The upright heater of a pressure washer needs a top that gathers the flue gas and lets it out. It must lift off without tools, for access to the coil.

Datum: the heater's axis, with z = 0 at the top edge of its round steel casing, which is 406 mm outside and 1.2 mm thick.

- Under the top lies a soft insulating ring, 404 mm outside, 207 mm bore and 20 mm thick; it follows the top's shape and must be shut in.
- The gas comes up through that bore at about 400 °C, from an 85 kW oil burner.
- Nothing may stand higher than z = 180.

The machine works outdoors, so rain must run off outside the casing. We build 2,000 a year.

Rain and hot gas both look for seams, so this top has none: it is spun in one piece from 1.2 mm DC01, outlet included, and the closed end of the outlet is then parted off. A spinning mandrel is cheap enough for 2,000 a year. The finish is heat-resistant paint.

- A skirt slips over the casing with 0.5 mm of play all round and overlaps it by 23 mm. Water drips off outside, and the lid lifts straight up.
- The casing's edge bears in the 5 mm inside radius between skirt and slope, so the lid rests on it by its own weight.
- The slope rises 38 mm at about 20°, so water runs off and the fibre ring has room beneath.
- The outlet is 203 mm outside, just less than the fibre's bore. It ends 65 mm above the casing, well under the limit. It is open at the top, so rain can fall in: cover it when the machine is parked outdoors.

A 16 mm radius joins slope and outlet, where the sheet flows most in spinning.

The part in FreeCAD (millimetres):

```python
"""Lid, drawn upside down: z runs down from the outlet's open end, and the casing's top edge is at z = 65."""

from math import atan2, degrees, radians, sqrt, tan
import FreeCAD as App
import Part
from FreeCAD import Vector

WRAP_R = 203
WRAP_T = 1.2
WRAP_H = 568
STACK_D, STACK_TOP, STACK_BLEND, LID_RISE, LID_SKIRT, LID_PLAY, LID_CORNER = 203, 633, 16, 38, 24, 0.5, 5


def turned(line, blend, corner):
    """A solid turned from an outline, with its two bends rounded."""
    outline = [(0, line[0][1]), *line, (0, line[-1][1]), (0, line[0][1])]
    profile = Part.Face(Part.makePolygon([Vector(r, 0, z) for r, z in outline]))
    solid = profile.revolve(Vector(0, 0, 0), Vector(0, 0, 1), 360)
    for (r, z), radius in ((line[1], blend), (line[2], corner)):
        centre = Vector(0, 0, z)
        bend = min(solid.Edges, key=lambda e: e.CenterOfMass.distanceToPoint(centre))
        solid = solid.makeFillet(radius, [bend])
    return solid


LID_R, STACK_R = WRAP_R + LID_PLAY, STACK_D / 2 - WRAP_T
LID_SLOPE = degrees(atan2(LID_RISE, LID_R - STACK_R))
EAVE = STACK_TOP - WRAP_H - LID_CORNER * tan(radians(45 - LID_SLOPE / 2)) + sqrt(LID_CORNER**2 - (LID_CORNER - LID_PLAY) ** 2)
LID_LINE = [(STACK_R, 0), (STACK_R, EAVE - LID_RISE), (LID_R, EAVE), (LID_R, EAVE + LID_SKIRT)]

# the outer face lies one sheet thickness outside the line, so its bends sit nearer the outlet's end
drop = WRAP_T * tan(radians(45 - LID_SLOPE / 2))
outer_line = [(r + WRAP_T, z - d) for (r, z), d in zip(LID_LINE, (0, drop, drop, 0))]

lid = turned(outer_line, STACK_BLEND - WRAP_T, LID_CORNER + WRAP_T).cut(
    turned(LID_LINE, STACK_BLEND, LID_CORNER)
)

result = lid
Part.show(result)
```
